Design the back half of the case of a baby monitor worn on a pocket, 30,000 a year, for tools that open in one straight pull. Measured from the seam's centre (X to the side keys, Y to the crown, Z forward), it meets a front half 85 x 44 mm with a 1 mm high lip that stops at the clip and at a USB-C socket (8.94 mm wide, at Y -10 in the -X side), supports a board whose back is at Z -0.5 and which takes a 50 N press at (0, 6.7), and houses a 30 x 52 x 3 mm cell centred at Y -2 that may swell by 10%. A 22 mm wide spring clip stands on it at Z -5.5 above Y 30, held by two 1.7 mm screws at (±2.9, 32.5) that see about 50 N each, and cloth up to 2 mm thick slides under its blade; four 2 mm case screws at (±8.5, -31.5) and (±7.7, 27.5) enter from the back, and a 6.6 mm button (Y 27.2) and a 17.4 mm rocker (Y 9.1) sit half in its +X side. The button's flange, 8.6 mm along Y and 6.9 mm along Z, seats at X 18.7; the rocker has ears 19.6 mm long overall and turns on a 2.4 mm trunnion at (18, 9.1) that ends at Z -4.7.

The cell and the clip compete for the same depth, so the wall between them is 1.3 mm, against 1.6 mm in the outer wall. With the floor of the clip's channel at Z -5.5 and 0.1 mm of tape, the cell's face comes to Z -1.1 and leaves 0.6 mm to the board; 10% of swelling takes 0.3 mm.

The channel is 22.3 mm wide. Its floor widens into a dish with sides sloping at 35 degrees, which lead cloth round the blade's edges.

The case screws sit in 4.1 mm wells within the channel's width, so the clip covers them. The ends of their bosses clamp the board. Ribs about 16 mm to each side of the talk switch carry the press on it past the cell.

Ribs tie the clip's 4.4 mm bosses to the upper case screws and the crown, to spread the clip's pull. The part is injection moulded in ABS, with the key openings split at the seam.

The model, in FreeCAD:

```python
"""Rear shell."""

import FreeCAD as App
import Part
from FreeCAD import Vector
from math import asin, atan2, cos, radians, sin, sqrt, tan

LENGTH, FRONT, REAR = 85, 8.4, -8.2
WIDTH, CORNER_R, CROWN_R = 44, 14, 50
SIDE_BLEND, FRONT_BLEND, REAR_BLEND = 8.5, 10.5, 13
WALL, RIB, ROOT_R, DRAFT, PIN_DRAFT, PLAY = 1.6, 1, 0.4, 1, 0.6, 0.1
SEAM = 0.1
SKIRT, LIP, LIP_H, FIT = 0.9, 0.9, 1, 0.15  # FIT is the room a side between mouldings
CLIP_W, CHANNEL_Z, SEAT_R, NOSE_T = 22, -6.8, 7.5, 2.2
ROOT_Y = 30
RAMP = 35
THROAT_Z, THROAT_END, DISH, DISH_R, RIDGE_R, FLOOR = -5.5, -31.4, (23, 53), 3, 1.2, 1.3  # room for cloth under and beside the blade
KEY_D = 6.6
KEY_GAP = 0.2
POWER_Y, ROCKER_Y, ROCKER_SPAN = 27.2, 9.1, 10.8
KEY_SEAT = 18.7
POWER_FLANGE = (8.6, 6.9)
LEDGE_Y = 2.3
EAR_SPAN = 19.6
GATE_ROOM = 0.6  # beyond the rocker's ears, for the gate's vestige
PIVOT_X, PIVOT_D, PIVOT_END = 18, {FRONT: 1.8, REAR: 2.4}, 4.7  # unequal trunnions: the rocker goes in one way only
GUIDE_X = 15.5
RELIEF, RELIEF_DEEP = 0.5, 1.4  # the rocker's opening grows longer inward, so that its ends can swing
BOARD_T = 1
BOARD_Z = BOARD_T / 2
TAB_X, TAB_W = 16.3, 4  # a tab of the board lies on a rib of the rear shell, and carries a press on the talk key
USB_Y = -10
USB_W = 8.94
CLEAR_D = 2.2
BOSS_D = 4.4
LOWER_SCREW = (8.5, -31.5)
UPPER_SCREW = (7.7, 27.5)
WELL_D = 4.1
WELL_Z = -2
CASE_SCREWS = [(way * x, y) for way in (-1, 1) for x, y in (LOWER_SCREW, UPPER_SCREW)]
CLIP_SCREWS = [(way * 2.9, 32.5) for way in (-1, 1)]
CLIP_PILOT_D = 1.3
CELL = (30, 52, 3)
BAY_PLAY = 0.5
BAY_RIBS, BAY_RIB_L = [(-1, 10), (-1, -20), (1, -8), (1, -20)], 7  # side, place; two webs beside the rocker guide the cell too


def rectangle(place, length, width, z=0):
    """A level rectangle centred on a place."""
    x, y = place
    corners = [
        Vector(x + a * length / 2, y + b * width / 2, z)
        for a, b in ((-1, -1), (1, -1), (1, 1), (-1, 1))
    ]
    return Part.makePolygon(corners + corners[:1])


def outline(side, end, z=0):
    """The case seen from the front, drawn in by so much at its sides and ends."""
    crown, corner = CROWN_R - side, CORNER_R - side
    middle = LENGTH / 2 - end - crown
    x = WIDTH / 2 - CORNER_R  # the corners' centres keep their place beside the crown's
    rise = sqrt((CROWN_R - CORNER_R) ** 2 - x**2)
    turn = atan2(rise, x)
    edges = []
    for way in (1, -1):
        a, b, c = [
            Vector(way * (x + corner * cos(t)), way * (middle + rise + corner * sin(t)), z)
            for t in (0, turn / 2, turn)
        ]
        d, e, f = [Vector(-p.x, p.y, z) for p in (c, b, a)]
        edges += [
            Part.Arc(a, b, c).toShape(),
            Part.Arc(c, Vector(0, way * (middle + crown), z), d).toShape(),
            Part.Arc(d, e, f).toShape(),
            Part.LineSegment(f, Vector(f.x, -f.y, z)).toShape(),
        ]
    return Part.Wire(edges)


def pebble(face, wall=0):
    """Half of the body, from the seam to the FRONT or REAR face, less a wall."""
    depth, blend = (face - wall, FRONT_BLEND) if face > 0 else (face + wall, REAR_BLEND)
    sections = []
    for angle in map(radians, range(0, 91, 10)):
        side, end = [b - (b - wall) * cos(angle) for b in (SIDE_BLEND, blend)]
        sections.append(outline(side, end, depth * sin(angle)))
    return Part.makeLoft(sections, True, False, False, 8)


def lip(play=0):
    """The lip that locates the shells, or with play its rebate; it stops at the clip and at the socket."""
    outer = SKIRT + FIT - play
    inner = outer + LIP + 2 * play
    return Part.Face(outline(outer, outer)).cut([
        Part.Face(outline(inner, inner)),
        Part.Face(rectangle((0, LENGTH / 2), CLIP_W + 3 * WALL - 4 * play, 12)),
        Part.Face(rectangle((-WIDTH / 2, USB_Y), 12, USB_W + 2 * WALL - 4 * play)),
    ])


def seat(wall=0):
    """All above the channel's floor, on whose upper end the clip stands: up the back and over the crown."""
    floor, end = THROAT_Z + wall, LENGTH / 2 - NOSE_T - wall
    sill = THROAT_END - wall * tan(radians(RAMP / 2))
    r, arc_z = SEAT_R - wall, CHANNEL_Z + SEAT_R
    turn = asin((arc_z - floor) / r)
    start, mid, stop = [
        Vector(-WIDTH, end - r + r * cos(t), arc_z - r * sin(t)) for t in (0, turn / 2, turn)
    ]
    path = Part.makePolygon([
        stop,
        Vector(-WIDTH, sill, floor),
        Vector(-WIDTH, sill - WIDTH, floor - WIDTH * tan(radians(RAMP))),  # beyond THROAT_END the floor slopes out to the back face
        Vector(-WIDTH, sill - WIDTH, WIDTH),
        Vector(-WIDTH, end, WIDTH),
        start,
    ])
    profile = Part.Wire(path.Edges + [Part.Arc(start, mid, stop).toShape()])
    return Part.Face(profile).extrude(Vector(2 * WIDTH, 0, 0))


def channel(wall=0):
    """The room that the clip and the cloth under it take from the rear shell, plus a wall."""
    width, length, depth = CLIP_W + 2 * (FIT + wall), LENGTH + 10, 10
    spread = depth * tan(radians(PIN_DRAFT))
    room = Part.makeLoft([
        rectangle((0, 0), width, length),
        rectangle((0, 0), width + 2 * spread, length + 2 * spread, -depth),
    ], True, True).cut(seat(wall))
    dish = []
    for depth in (0, 5):  # sloping sides lead the cloth round the blade's edges
        spread = wall * tan(radians(RAMP / 2)) + depth / tan(radians(RAMP))
        core = rectangle((0, 0), DISH[0] - 2 * DISH_R, DISH[1] - 2 * DISH_R, THROAT_Z + wall - depth)
        dish.append(core.makeOffset2D(DISH_R + spread).Wires[0])
    return room.fuse(Part.makeLoft(dish, True, True))


def key_openings():
    r = KEY_D / 2 + KEY_GAP
    power = Part.makeCylinder(r, 5, Vector(KEY_SEAT - PLAY, POWER_Y, 0), Vector(1, 0, 0))
    slots = []
    for x, relief in ((KEY_SEAT, RELIEF), (WIDTH / 2 - RELIEF_DEEP, RELIEF), (WIDTH / 2 + PLAY, -PLAY * RELIEF / RELIEF_DEEP)):
        low, high = ROCKER_Y - ROCKER_SPAN / 2 - relief, ROCKER_Y + ROCKER_SPAN / 2 + relief
        slots.append(Part.Wire([
            Part.LineSegment(Vector(x, low, -r), Vector(x, high, -r)).toShape(),
            Part.Arc(Vector(x, high, -r), Vector(x, high + r, 0), Vector(x, high, r)).toShape(),
            Part.LineSegment(Vector(x, high, r), Vector(x, low, r)).toShape(),
            Part.Arc(Vector(x, low, r), Vector(x, low - r, 0), Vector(x, low, -r)).toShape(),
        ]))
    return [power, Part.makeLoft(slots, True, True)]


def pins(places, d, tip, root):
    """Drafted bosses or cored holes: d across at the tip, wider toward the root."""
    length = abs(root - tip)
    return [
        Part.makeCone(
            d / 2, d / 2 + length * tan(radians(PIN_DRAFT)), length, Vector(x, y, tip), Vector(0, 0, root - tip)
        )
        for x, y in places
    ]


def ribs(places, size, tip, root):
    """Drafted ribs or pads of that size at their tips."""
    spread = abs(root - tip) * tan(radians(DRAFT))
    length, width = size
    return [
        Part.makeLoft([
            rectangle(place, length, width, tip),
            rectangle(place, length + 2 * spread, width + 2 * spread, root),
        ], True, True)
        for place in places
    ]


def key_webs(y, span, room, back_x, tip, face):
    """Two webs tied to the side wall, which flank a key of that span with room a side."""
    places = [((back_x + WIDTH / 2) / 2, y + way * (span / 2 + room + RIB / 2)) for way in (1, -1)]
    return ribs(places, (WIDTH / 2 - back_x, RIB), tip, face)


def key_seats(face):
    """What each shell has for the side keys: the button's seat, the ledges that its flange slides on, and the rocker's bearing."""
    way, reach, lean = 1 if face > 0 else -1, POWER_FLANGE[1] / 2, tan(radians(DRAFT))
    button = ribs([(KEY_SEAT + WALL + lean * reach, POWER_Y)], (2 * WALL, POWER_FLANGE[0] + RIB), 0, face)
    places = [((GUIDE_X + WIDTH / 2) / 2, POWER_Y + y) for y in (LEDGE_Y, -LEDGE_Y)]
    ledges = ribs(places, (WIDTH / 2 - GUIDE_X, RIB), way * (reach + FIT), face)
    bearing = pins([(PIVOT_X, ROCKER_Y)], PIVOT_D[face] + FIT + 2 * RIB, way * (KEY_D / 2 + KEY_GAP), face)
    return button + ledges + bearing


across, top = UPPER_SCREW
bay_places = [(way * (CELL[0] / 2 + BAY_PLAY + RIB / 2), y) for way, y in BAY_RIBS]
clip_places = [(x, (top + LENGTH / 2) / 2) for x, _ in CLIP_SCREWS]

features = (
    key_seats(REAR)
    + key_webs(ROCKER_Y, EAR_SPAN, GATE_ROOM, GUIDE_X, 0, REAR)
    + pins(CASE_SCREWS, WELL_D + 2 * RIB, -BOARD_Z, REAR)
    + ribs(bay_places, (RIB, BAY_RIB_L), -BOARD_Z, REAR)  # they guide the cell and carry the board
    + ribs([(TAB_X - RIB / 2, ROCKER_Y)], (RIB, TAB_W), -BOARD_Z, REAR)
    + pins(CLIP_SCREWS, BOSS_D, -BOARD_Z - 2 * FIT, REAR)
    + ribs([(0, top)], (2 * across, RIB), -BOARD_T, REAR)  # ribs tie the clip's bosses to the case screws and the crown
    + ribs(clip_places, (RIB, LENGTH / 2 - top), -BOARD_T, REAR)
)
shell = channel(FLOOR).fuse(features).removeSplitter()
shell = shell.common(pebble(REAR, WALL / 2))
shell = shell.fuse(pebble(REAR).cut(pebble(REAR, WALL)))
shell = shell.cut(lip(FIT).extrude(Vector(0, 0, -LIP_H - FIT)))
shell = shell.cut(Part.makeBox(2 * WIDTH, 2 * LENGTH, 2 * SEAM, Vector(-WIDTH, -LENGTH, -SEAM)))
shell = shell.cut(channel())
shell = shell.cut(key_openings()).removeSplitter()

ridges = []
for ridge in shell.Edges:
    center = ridge.CenterOfMass
    if REAR <= center.z <= REAR + ROOT_R and abs(center.y) <= ROOT_Y and abs(center.x) > DISH[0] / 2:
        ridges.append(ridge)
shell = shell.makeFillet(RIDGE_R, ridges)

shell = shell.cut(pins(CASE_SCREWS, WELL_D, WELL_Z, REAR))
shell = shell.cut(pins(CASE_SCREWS, CLEAR_D, WELL_Z, 0))
shell = shell.cut(pins(CLIP_SCREWS, CLIP_PILOT_D, THROAT_Z, 0))
shell = shell.cut(pins([(PIVOT_X, ROCKER_Y)], PIVOT_D[REAR] + FIT, -PIVOT_END - KEY_GAP, -KEY_D / 2))

result = shell
Part.show(result)
```
